Each side wall of a stone saw carries a travelling bridge on its top beam. We need the member that ties the wall's front and middle posts together near the floor.

Take the floor and the middle of the bay as datum. The posts are 203 mm square, and their facing sides stand 818.4 mm either side of the middle. Three studs, 152 mm across the wall and 102 along it, stand on the member at 0 and ±545.6 mm. Their feet are 515 mm above the floor. Keep 60 mm clear of the floor for hosing down.

When the bridge brakes, it pushes along the wall with up to 8.5 kN, 1,770 mm above the floor. The wall must not rack. Slurry and spray reach everything. 120 a year.

The bridge's push has a lever of about 1.43 m on this member, so 12 kN m tries to fold the wall. Strength is easy and stiffness decides, so I use the depth on offer.

I choose a hollow section 203 wide, 356 high and 12.7 thick, in S235 so that it welds to the posts. Even if one end took the whole moment, it would see only about 10 MPa. A section of the same width but 152 high would be nearly eight times less stiff. The width matches the posts, and the underside stays 159 mm above the floor.

It is sawn square to 1,636.8 mm, the gap between the posts. Welding closes both ends, so two 14.5 mm holes in the underside, 60 mm from the ends, vent it and let water out.

The part in CadQuery (millimetres):

```python
"""Front sill, along y. The origin is the middle of the section, 337.2 above the floor, at the middle of the bay."""

import cadquery as cq

PL13 = 12.7
IN6 = 152.4
IN8 = 203.2
IN14 = 355.6
VENT = 14.5  # vent and drain of a closed section
POST = IN8
POST_Y = (100, 1940, 3370)
BAY = [b - a - POST for a, b in zip(POST_Y, POST_Y[1:])]


def hollow_section(span, u, v, wall):
    """Cold-formed tube: the outside corners have twice the wall for a radius."""
    outside = cq.Workplane("XY").box(u, span, v).edges("|Y").fillet(2 * wall)
    inside = cq.Workplane("XY").box(u - 2 * wall, span, v - 2 * wall).edges("|Y").fillet(wall)
    return outside.cut(inside)


bay = 0

high = (IN14, IN6)[bay]
vent_y = BAY[bay] / 2 - 60
vents = (
    cq.Workplane("XY")
    .pushPoints([(0, -vent_y), (0, vent_y)])
    .circle(VENT / 2)
    .extrude(-high)
)

result = hollow_section(BAY[bay], POST, high, PL13).cut(vents)
```
